A solar module's three junction boxes hold six terminals, 3,000,000 a year, which carry up to 13.3 A between cells, bypass diode and lead and spread the diode's heat, about 6 W, into potting at -40 to +85 °C. From a datum on the seat, midway between two 2.4 mm plastic posts 25 mm apart along y, each takes an 8 mm ribbon, centred within x ±10.5 mm, that rises at y 25 and folds back to y 16 mm; on y 0 the diode's tab at x -14 to -3.5 mm or its legs, reaching in to x 12.2 mm; two also take a lead at y -10 mm, welded from x ±7.5 mm outward. The next terminal's posts are 31 mm away in x, the box ends at y -38 mm, and the potting, 8.5 mm deep above the seat, must cover metal by 3.2 mm.

Heat sets the size here: 13.3 A past a post slot, through 25.4 x 0.8 mm, is only 0.7 A/mm², but about 6 W must reach the potting. I choose tinned copper, which spreads heat and takes solder, stamped in a progressive die that this volume pays for.

The 29 mm width just carries the ribbon at its outermost place (10.5 + 4 = 14.5 mm) and leaves 2 mm to the next terminal. Left and right halves match, so one shape fits all six places. The plate ends at y 21 mm, which gives the ribbon a 5 mm lap.

At the far end a fin adds surface in the potting. It is 5 mm high, so 3.5 mm of potting covers it.

The post slots are 3.6 x 2.6 mm, long in x. Between the two terminals' posts, plastic outgrows copper by about 0.2 mm (31 × 0.00005 × 125); 0.6 mm of play each way keeps that off the diode's joints. A 3 mm hole vents air from underneath during potting.

The part in build123d (millimetres):

```python
"""Terminal. A plate that spreads the diode's heat, with a fin folded up at its far end and a vent for the potting."""

from build123d import *

RISER_Y = 25
POST_SLOT = (3.6, 2.6)
TERMINAL_W = 29
TERMINAL_T = 0.8
TERMINAL_YS = (-32, 21)
FIN_H, FIN_R, VENT_D, VENT_Y = 5, 0.8, 3, -24
SIDES = (-1, 1)
POST_YS = [s * RISER_Y / 2 for s in SIDES]

start, end = TERMINAL_YS
with BuildPart() as terminal:
    with BuildSketch(Plane.YZ) as side:
        with Locations((end, 0)):
            Rectangle(end - start + FIN_R + TERMINAL_T, FIN_H, align=(Align.MAX, Align.MIN))
        fillet(side.vertices().group_by(Axis.Y)[0].sort_by(Axis.X)[0], FIN_R + TERMINAL_T)
        with Locations((start - FIN_R, TERMINAL_T)):
            RectangleRounded(2 * (end - start), 2 * FIN_H, FIN_R, align=Align.MIN, mode=Mode.SUBTRACT)
    extrude(amount=TERMINAL_W / 2, both=True)
    with BuildSketch():
        with Locations([(0, y) for y in POST_YS]):
            SlotOverall(*POST_SLOT)
        with Locations((0, VENT_Y)):
            Circle(VENT_D / 2)
    extrude(amount=TERMINAL_T, mode=Mode.SUBTRACT)

result = terminal.part
```
